Needed: 40,000 a year of one half of a free-running front wheel for a robotic mower. The other half exists, and the two must become one closed wheel that keeps mud out.

- Datum: the wheel's middle plane, where the halves meet. The axle runs 46 mm above the ground.
- Other half: its rim has a rebate open to the inside, 88.8 mm in diameter and 2.5 mm deep, which widens to 89.5 mm at its mouth.
- Bearing: 10 x 19 x 5 mm, pressed in from outside, its inner face 13 mm from the datum.
- A cap on the axle's end, 20.8 mm across, starts 18 mm from the datum and must turn clear of this part.
- Width on this side: at most 25 mm.
- Load: 300 N on the wheel when it drops off a kerb, shared by two bearings. About 140 rpm.
- Grit, wet grass and sun.

A solid wheel 92 mm across would be heavy and would sink as it cools, so this half is a shell with walls of about 2.5 mm. It is moulded in black PBT, which resists grit and sun and can be welded by ultrasound. PA6 resists grit and can be welded too, but in wet grass it loses its grip on a pressed bearing.

At the rim a tongue 1.2 mm thick and 2 mm long enters the other half. It is 89.4 mm across against the rebate's 88.8, so 0.3 mm of wall melts all round into a tight shear joint. The last 0.5 mm of the rebate's depth holds the flash.

The bearing's seat is 0.07 mm tight on the radius and has at least 3 mm of wall round it. A shoulder behind it takes the side thrust. Outside the bearing a recess just over 22 mm wide leaves the axle cap 0.6 mm clear. The tread is crowned and rounds off toward the side, so the wheel scuffs less turf as it swivels. The hub's flat end takes the gate, away from the seam.

The seat is 18.86 mm across as moulded, 0.14 mm less than the bearing. PA6 swells by about 0.6% in ordinary air and by over 2% when soaked, which would open the seat by 0.11 mm and then by nearly 0.4 mm: the bearing would work loose and mud would get past it. PBT swells by 0.1% at most, 0.02 mm here. It also grows with heat by about 0.1 mm per metre and degree more than steel, so a wheel 30 degrees warmer in the sun opens the seat by another 0.06 mm. That leaves it about 0.06 mm tight across, where a seat moulded only 0.08 mm tight would have nothing left. The bearing stretches the seat by under 1%, which PBT bears.

The other half must be of black PBT too, as PBT doesn't weld to PA6. Its designer is asked for that, for a bearing seat of the same 18.86 mm, and for a mould that allows for PBT's shrinkage, which is greater than PA6's, so that the rebate stays 88.8 mm across.

The model, in FreeCAD:

```python
"""Outer caster wheel half, moulded in black PBT."""

import FreeCAD as App
import Part
from FreeCAD import Vector

CASTER_R = 46
PRESS = 0.07  # the radial interference of the bearing's seat: in PBT it outlasts water and a hot day
CASTER_HALF, CASTER_SEAT, CASTER_WALL = 23, 13, 2.5
CASTER_HUB = (13, 11.2)  # the radii of the hub's flat end
SEAM_MELT, SEAM_LEAD, SEAM_DEPTH = 0.3, 0.5, 2.5  # the seam's shear joint, as moulded: what the tongue melts off the groove's wall, the lead-in, and the groove's depth with room for the flash
tongue = True

r, w, seat = CASTER_R, CASTER_WALL, CASTER_SEAT
step = r - 1.3
groove = [(r - w - 0.05, SEAM_DEPTH), (step - SEAM_MELT, SEAM_DEPTH), (step - SEAM_MELT, SEAM_LEAD + SEAM_MELT), (step + 0.05, SEAM_LEAD), (step + 0.05, 0)]
seam = [(r - w, -2), (step, -2), (step, 0)] if tongue else groove

tread = Part.Arc(Vector(r, 0, 0), Vector(r - 0.7, 0, 7), Vector(r - 2.6, 0, 14)).toShape()
shoulder = Part.Arc(Vector(r - 2.6, 0, 14), Vector(r - 4, 0, 16.4), Vector(r - 6.5, 0, 17.8)).toShape()
points = [(r - 6.5, 17.8), *((hub, CASTER_HALF) for hub in CASTER_HUB), (11, seat + 5), (9.5 - PRESS, seat + 5), (9.5 - PRESS, seat), (8, seat), (8, seat - 2.5), (12.2, seat - 2.5), (13.4, CASTER_HALF - w),
          (r - 7.2, 15.3), (r - 5, 13), (r - 3.2, 7), *seam, (r, 0)]
outline = Part.makePolygon([Vector(x, 0, z) for x, z in points])
profile = Part.Face(Part.Wire([tread, shoulder, *outline.Edges]))
half = profile.revolve(Vector(0, 0, 0), Vector(0, 0, 1), 360)

result = half
Part.show(result)
```
